This is the fixed column of a hand-swung floor crane. It stands on a base plate and carries the fixed head, in which the boom turns. Heights are from the base plate's top face.

- Top: a 475 mm disc rests on the column at 3,153 mm. Its spigot, 440.5 mm across, reaches 10 mm down inside.
- Foot: six gussets, 20 mm thick and 550 mm high, stand round it every 60°.
- Load: 14.3 kN m of bending from any direction and 6 kN downward. No yield at 1.5 times this.
- Lean at the top: at most 0.5 mrad under 5.6 kN m, or the crane's arm drifts.
- Mass: at most 300 kg.
- A 30 mm hose or cable must be able to enter 300 mm up, midway between two gussets. Until then a rubber plug for a 40 mm hole closes the way.
- Indoors, dry and dusty.
- 150 a year.

Lean, not strength, sizes this column. I take S235 pipe, 457.2 × 6.35 mm, sawn square to 3,153 mm, welded at both ends and painted.

- **Lean:** 5.6e6 × 3,153 / (210,000 × 2.29e8) = 0.37 mrad, against 0.5 allowed.
- **Strength:** 14.3e6 / 1.00e6 = 14 MPa. The port takes about 6% of the stiffness of its section, and its edge may triple the stress: 3 × 15 = 45 MPa, still far below 235.
- **Wall:** the pipe weighs 223 kg. Twice the wall would bring it to about 439 kg, over the limit.
- **Top:** the 444.5 mm bore takes the spigot with 2 mm of play a side. The disc sits on the whole wall and stands out 8.9 mm beyond it, which leaves a ledge for the weld.
- **Port:** one 40 mm hole, bored through one wall, fits the plug and passes the 30 mm hose.

CAD program (CadQuery, mm):

```python
"""Mast."""

import cadquery as cq

IN = 25.4
FLANGE_Z = 3194
BASE_T = 25
MAST_D = 18 * IN
MAST_WALL = IN / 4  # ASME B36.10 schedule 10
TOP_T = 25
TOP_LIP_T = 15
SHIM_T = 1  # shims between the disc on the column and the fixed head, changed for ones of 0.5 to 2 to level the boom
PORT_D, ENTRY_H = 40, 300
SHIM_Z = FLANGE_Z - SHIM_T
TOP_Z = SHIM_Z - TOP_T
MAST_L = TOP_Z + TOP_T - TOP_LIP_T - BASE_T

mast = (
    cq.Workplane("XY")
    .circle(MAST_D / 2)
    .circle(MAST_D / 2 - MAST_WALL)
    .extrude(MAST_L)
)

# the port, through the back wall (+Y) only
port = (
    cq.Workplane("XZ", origin=(0, MAST_D / 2, ENTRY_H))
    .circle(PORT_D / 2)
    .extrude(2 * MAST_WALL)
)

result = mast.cut(port)
```
